Service staff reach the belt of a cleanroom axis through an opening in the flat end of an aluminium block. Design the piece that closes it. The opening is 37 mm wide and 22 high with 6.5 mm corners; take its centre as datum. The block's face is flat to 22 mm above and 32 mm below. On one side the nut of a cable socket begins 21.9 mm from the centre.

Inside, the air is 2 kPa below the room, and a slight inward leak does no harm. The piece is taken off only to change or inspect the belt, and is wiped with dilute isopropanol. Make 600 a year.

Suction presses the cover on with only 37 × 22 mm × 0.002 MPa = 1.6 N, and a small inward leak is allowed. A flat plate without a gasket is enough. I cut it by laser from 1.5 mm 304, which needs no coating against the wiping.

It measures 42 × 40 mm with 3 mm corners. That overlaps the opening by 2.5 mm at each side and stays 0.9 mm clear of the socket's nut. Above and below there is more room, so the overlap is 9 mm and takes the screws: two M3 in 3.4 mm holes, 15.5 mm above and below the centre. The holes' edges stay 2.8 mm from the opening.

The model, in CadQuery:

```python
"""Hatch cover. Built flat: x runs across the opening, y up. The origin is 33 mm below the opening's centre."""

import cadquery as cq

CLEARANCE = {2.5: 2.7, 3: 3.4, 4: 4.5, 5: 5.5, 6: 6.6}
BELT_Z = 33
HATCH_COVER = (42, 40, 3)
HATCH_COVER_T = 1.5
HATCH_SCREWS = [(0, BELT_Z - 15.5), (0, BELT_Z + 15.5)]

width, height, corner_radius = HATCH_COVER

cover = (
    cq.Workplane("XY")
    .center(0, BELT_Z)
    .rect(width, height)
    .extrude(HATCH_COVER_T)
    .edges("|Z")
    .fillet(corner_radius)
)

screw_holes = (
    cq.Workplane("XY")
    .pushPoints(HATCH_SCREWS)
    .circle(CLEARANCE[3] / 2)
    .extrude(HATCH_COVER_T)
)

result = cover.cut(screw_holes)
```
